This leg throws one foot of a crawling toy bug round in a circle. Take as datum the end face of the motor's output shaft, on the shaft's axis, outboard positive.

The shaft is nylon, with an axial hole 1.8 mm H11 (1.80 to 1.86), 7 mm deep. The foot is a small plastic wheel on an axis parallel to the shaft and 30 mm from it. Its blind bore opens inboard at 18.7 and ends at 22.5; it guides at 1.85 mm and grips at 1.70 mm. The foot must not spin by itself. Its tyre meets the floor at 21.9.

Between shaft and wheel, from 0 to 18.7, the space is yours.

Loads: 0.085 N·m about the shaft when the motor stalls, and 15 N up through the foot with the leg upright. A child pushes both ends in by hand. Indoor use, with years in a cupboard first. Make 100,000 a year.

Both neighbours offer a hole for 1.8 mm wire, so the whole leg is one wire bent to a Z, with no joint to fail.

The 15 N case sets the material. At the shaft's mouth the bending is 15 × 21.9 = 329 N·mm; over 0.573 mm³ that is 573 MPa. Soft wire would fold. Hard-drawn wire of 1300 MPa holds. It is bought galvanised against rust in storage.

The middle limb stands 9.5 mm outboard of the shaft's end. Both bends have a 3.6 mm centreline radius, twice the wire's diameter. That leaves 12.9 mm straight at the shaft end, 7 of it in the hole, and 9.4 mm at the foot, 3.8 of it in the wheel. Both tips have a 0.3 mm chamfer to find their holes.

A plain wire can be loose in an H11 hole, so the shaft tip is knurled to carry the stall torque. The knurl is a note on the drawing.

The model, in CadQuery:

```python
"""Leg. Turns about the x axis, which points outboard; x = 0 is the middle limb's centreline, 9.5 outboard of the shaft's end face.
The foot's end lies a throw below the axis. The tip in the shaft is drawn plain; the knurl that carries the torque is a note on the drawing."""

import cadquery as cq

SHAFT_BORE_D = 1.8
WIRE_D, WIRE_CHAMFER = SHAFT_BORE_D, 0.3
THROW, LEG_BEND_R = 30, 2 * WIRE_D
LEG_INNER, LEG_OUTER = 16.5, 13  # from each corner to its tip

run = (
    cq.Workplane("XZ")
    .moveTo(-LEG_INNER, 0)
    .lineTo(-LEG_BEND_R, 0)
    .tangentArcPoint((0, -LEG_BEND_R), relative=False)
    .lineTo(0, -THROW + LEG_BEND_R)
    .tangentArcPoint((LEG_BEND_R, -THROW), relative=False)
    .lineTo(LEG_OUTER, -THROW)
    .wire()
)

leg = (
    cq.Workplane("YZ")
    .workplane(offset=-LEG_INNER)
    .circle(WIRE_D / 2)
    .sweep(run)
    .faces("%PLANE")
    .edges()
    .chamfer(WIRE_CHAMFER)
)

result = leg
```
